In a welding robot's elbow, a servo drives a strain wave gearbox in line with it. One part must join the two and locate both in the elbow casting. Datum: the gearbox's seat, z = 0; the motor is on the minus side.

- Gearbox: flange 147 mm; body 115 mm, reaching z = −32.5; twelve 5.5 mm holes on a 132 mm circle.
- Motor: face at z = −83, pilot 50 mm, four M4 screws on a 70 mm circle.
- A coupling hub turns between them: 62 mm across near the gearbox, then 30 mm as far as z = −75.5.
- Elbow: bore 121 mm and 30 mm long, behind a seat in a 150 mm mouth, with threads to match the gearbox's holes.
- Up to 210 N·m passes from the gearbox to the elbow. The motor weighs 1.7 kg.
- 20 a year.

The motor, gearbox and elbow must share one axis, so this is a turned part. The bores all open toward the gearbox and can be cut in one chucking. Aluminium 6061-T6 keeps weight off the arm, and bar stock needs no tooling for 20 a year.

An 8 mm flange, 147 mm across, is clamped between gearbox and elbow by the same twelve screws. At 210 N·m each carries 210 / (12 x 0.066) = 265 N.

Behind it, a 120.88 mm spigot enters the elbow's bore with 0.12 mm of play. The gearbox's body sits in a 115 mm bore, which leaves a wall of 2.9 mm. Further back the room narrows to 100 mm, so the wall grows to 10 mm and the hub still has 19 mm round it.

The 10 mm floor takes the motor's pilot and four M4 threads.

The part in FreeCAD (millimetres):

```python
"""Motor bell. Joins the J4 motor to its strain wave unit, in that unit's frame."""

import math
import FreeCAD as App
import Part
from FreeCAD import Vector

CLEAR = {3: 3.4, 4: 4.5, 5: 5.5, 6: 6.6, 8: 9, 10: 11, 12: 13.5, 16: 17.5, 20: 22}  # ISO 273 medium
MILLED_FIT = 0.12  # more play for bores that are too large for the boring head
LEAD_IN = 0.5


def ring(circle, count, start=0, z=0):
    """Points spread evenly on a bolt circle."""
    turns = [math.radians(start + 360 * k / count) for k in range(count)]
    return [Vector(circle / 2 * math.cos(t), circle / 2 * math.sin(t), z) for t in turns]


SERVO_PILOT, SERVO_CIRCLE, SERVO_SCREW = 50, 70, 4  # J4
WAVE_OD, WAVE_CIRCLE, WAVE_SCREW, WAVE_BODY, WAVE_DEPTH = 147, 132, 5, 115, 32.5  # J4
WAVE_SCREWS = 12
BELL_D, BELL_FLANGE, BELL_L, BELL_FLOOR, BELL_ROOM_D = 121, 8, 83, 10, 100


def sink(diameter, depth, point):
    """A flat-bottomed hole down from a point."""
    return Part.makeCylinder(diameter / 2, depth, point, Vector(0, 0, -1))


def post(diameter, start, end):
    """A cylinder along z."""
    return Part.makeCylinder(diameter / 2, abs(end - start), Vector(0, 0, min(start, end)))


def turned(*profile):
    """The solid of a closed (radius, z) outline."""
    points = [Vector(r, 0, z) for r, z in profile]
    outline = Part.makePolygon(points + points[:1])
    return Part.Face(outline).revolve(Vector(0, 0, 0), Vector(0, 0, 1), 360)


def bore(diameter, face, floor):
    """A machined bore from its face to its floor, with a lead-in."""
    way = math.copysign(LEAD_IN, floor - face)
    return turned((0, face), (diameter / 2 + LEAD_IN, face), (diameter / 2, face + way), (diameter / 2, floor), (0, floor))


floor, pilot = BELL_FLOOR - BELL_L, (BELL_D - MILLED_FIT) / 2
part = post(WAVE_OD, -BELL_FLANGE, 0)
part = part.fuse(turned((0, 0), (pilot, 0), (pilot, LEAD_IN - BELL_L), (pilot - LEAD_IN, -BELL_L), (0, -BELL_L)))
part = part.removeSplitter()
part = part.cut(bore(WAVE_BODY, 0, -WAVE_DEPTH - 1))
part = part.cut(post(BELL_ROOM_D, floor, 0))
part = part.cut(post(SERVO_PILOT, -BELL_L, 0))
for point in ring(WAVE_CIRCLE, WAVE_SCREWS):
    part = part.cut(sink(CLEAR[WAVE_SCREW], BELL_FLANGE, point))
for point in ring(SERVO_CIRCLE, 4, 45, floor):
    part = part.cut(sink(SERVO_SCREW, BELL_FLOOR, point))

result = part.removeSplitter()
Part.show(result)
```
